A servo motor's rear bearing, which must slide endwise as the motor warms, is carried by this plate between housing and rear cover, with 238 N across it and a 210 N spring pack behind it; 1,000 a year are needed. Measured rearward from the housing's joint face, with angles anticlockwise from the right as seen from behind, the housing has a 94 mm bore 7 mm deep and M4 threads every 90 degrees from 60; the 40 mm bearing lies from -5 to 7 mm, its springs to 9.5 mm; a 14 mm shaft passes through; and the cover, bored 91 mm and 5.5 mm deep, joins at 10 mm by M4 screws on the diagonals, all these screws at radius 51.5 mm. On a board 54 to 85 mm across, soldered ends that lie within 81.3 mm across reach 2.6 mm and need 3 mm of air; sockets stand through at 240 degrees (20 x 9 mm, long side tangential, radius 33.5 mm) and 165 degrees (7 x 5.5 mm, radius 36.5 mm); an encoder needs M3 threads at 15 and 195 degrees, radius 29 mm, and the earth lead an M4 thread, all at 15 mm; coolant must stay out.

Bearing seat and both spigots must run true to each other, which makes this a turned part, from square aluminium bar, with windows and threads milled and drilled afterwards.

The seat is 40.02 mm, so the outer ring can slide. A groove in it takes an O-ring that keeps the ring from creeping round. The floor behind the springs is 5.5 mm thick.

An annular hollow, 48 to 88 mm across and reaching 6 mm behind the joint face, clears the soldered ends by 3.4 mm behind and 3.3 mm outside. It also leaves the bearing's hub standing inside the ring of the board, which saves length.

The window for the larger socket is 12 x 23 mm, 1.5 mm clear on each side; the other is an 11 mm hole. Heads of the housing screws lie in counterbores 4.5 mm deep, below the cover's joint, so the cover comes off without loosening the shield. Each spigot has an O-ring groove inside the screw circle. Only the rim is painted.

The model, in CadQuery:

```python
"""Rear shield. z = 0 is the housing's joint face, z runs rearward; sizes named *_Z count from the motor's front flange face, 125 ahead of it."""

from math import cos, radians, sin
import cadquery as cq

FRAME = 100
LEAD_IN = 0.5
TIE_R = 51.5                        # circle of all body screws
TIE_ANGLE = 60
M4_CLEAR = 4.5
SPIGOT_PLAY = 0.06                  # H8/g7 at both spigots
SPIGOT_L = 6
GROOVE_W = 2
GROOVE_DEPTH = 1.15
FLANGE_T = 10
HOUSING_L, HOUSING_D = 115, 110
REAR_SEAT_D = 94
SHIELD_Z = FLANGE_T + HOUSING_L
SHIELD_T, REAR_D, SHIELD_CONE = 10, 117, 3
COVER_SEAT_D, COVER_SPIGOT_L = 91, 5
HOLLOW_D, HOLLOW_DEPTH, REAR_HUB_D = 88, 6, 48
REAR_BEARING = (17, 40, 12, 24.4)             # 6203-2RZ C3 with non-contact FKM seals and polyurea grease for 150 C
REAR_BEARING_Z = 120
FLOATING_SEAT_D = REAR_BEARING[1] + 0.02      # within G7, but bore it no smaller: at -20 C the seat closes on the ring by about 0.018, and it must still slide
CREEP_GROOVE_D, CREEP_GROOVE_Z = 42.6, 126    # for the O-ring that keeps the floating ring from creeping
WAVE_ROOM = 2.5
SHAFT_HOLE_D = 18
SHIELD_SINK_D, SHIELD_SINK_DEPTH = 8, 4.5
PHASE_WINDOW, PTC_WINDOW_D = (12, 23, 3), 11  # where the stator's two sockets stand through the shield
EARTH_R = 37
EARTH_ANGLE = 335
COVER_Z = SHIELD_Z + SHIELD_T
DECK_Z = COVER_Z + COVER_SPIGOT_L
PHASE_SOCKET_R = 33.5
PHASE_SOCKET_ANGLE = 240
PTC_SOCKET_R = 36.5
PTC_SOCKET_ANGLE = 165
EAR_R = 29
EAR_ANGLE = 15


def polar(r, angle):
    return r * cos(radians(angle)), r * sin(radians(angle))


EAR_SCREWS = [polar(EAR_R, EAR_ANGLE + turn) for turn in (0, 180)]


def turned(points):
    """A closed section turned about the z axis; its points are (radius, z)."""
    return cq.Workplane("XZ").polyline(points).close().revolve(360, (0, 0, 0), (0, 1, 0))


def band(inner, outer, z0, z1):
    return turned([(inner / 2, z0), (outer / 2, z0), (outer / 2, z1), (inner / 2, z1)])


def o_ring_groove(seat_d, middle):
    return band(seat_d - 2 * GROOVE_DEPTH, seat_d + 1, middle - GROOVE_W / 2, middle + GROOVE_W / 2)


c, spigot, pilot, seat = LEAD_IN, (REAR_SEAT_D - SPIGOT_PLAY) / 2, (COVER_SEAT_D - SPIGOT_PLAY) / 2, FLOATING_SEAT_D / 2
deck, floor, groove = DECK_Z - SHIELD_Z, REAR_BEARING_Z + REAR_BEARING[2] + WAVE_ROOM - SHIELD_Z, CREEP_GROOVE_Z - SHIELD_Z

shield = (
    turned([(0, -SPIGOT_L), (spigot - c, -SPIGOT_L), (spigot, c - SPIGOT_L), (spigot, 0), (HOUSING_D / 2, 0), (REAR_D / 2, SHIELD_CONE),
            (REAR_D / 2, SHIELD_T), (pilot, SHIELD_T), (pilot, deck - c), (pilot - c, deck), (0, deck)])
    .intersect(cq.Workplane("XY").box(FRAME, FRAME, 4 * deck))
    .cut(o_ring_groove(REAR_SEAT_D, -SPIGOT_L / 2))
    .cut(o_ring_groove(COVER_SEAT_D, SHIELD_T + COVER_SPIGOT_L / 2))
    .cut(turned([(0, -SPIGOT_L), (seat + c, -SPIGOT_L), (seat, c - SPIGOT_L), (seat, floor), (SHAFT_HOLE_D / 2, floor), (SHAFT_HOLE_D / 2, deck), (0, deck)]))
    .cut(band(2 * seat - 1, CREEP_GROOVE_D, groove - GROOVE_W / 2, groove + GROOVE_W / 2))
    .cut(band(REAR_HUB_D, HOLLOW_D, -SPIGOT_L, HOLLOW_DEPTH))
)

shield = (
    shield.copyWorkplane(cq.Workplane("XY", origin=(0, 0, SHIELD_T)))
    .polarArray(TIE_R, TIE_ANGLE, 360, 4)
    .cboreHole(M4_CLEAR, SHIELD_SINK_D, SHIELD_SINK_DEPTH)
)

shield = (
    shield.copyWorkplane(cq.Workplane("XY", origin=(0, 0, deck)))
    .polarArray(TIE_R, 45, 360, 4).hole(4)
    .pushPoints(EAR_SCREWS).hole(3)
    .pushPoints([polar(EARTH_R, EARTH_ANGLE)]).hole(4)
    .pushPoints([polar(PTC_SOCKET_R, PTC_SOCKET_ANGLE)]).hole(PTC_WINDOW_D)
)

window_x, window_y, window_r = PHASE_WINDOW
phase_window = (
    cq.Workplane("XY")
    .box(window_x, window_y, deck, centered=(True, True, False))
    .edges("|Z").fillet(window_r)
    .translate((PHASE_SOCKET_R, 0, 0))
    .rotate((0, 0, 0), (0, 0, 1), PHASE_SOCKET_ANGLE)
)

result = shield.cut(phase_window)
```
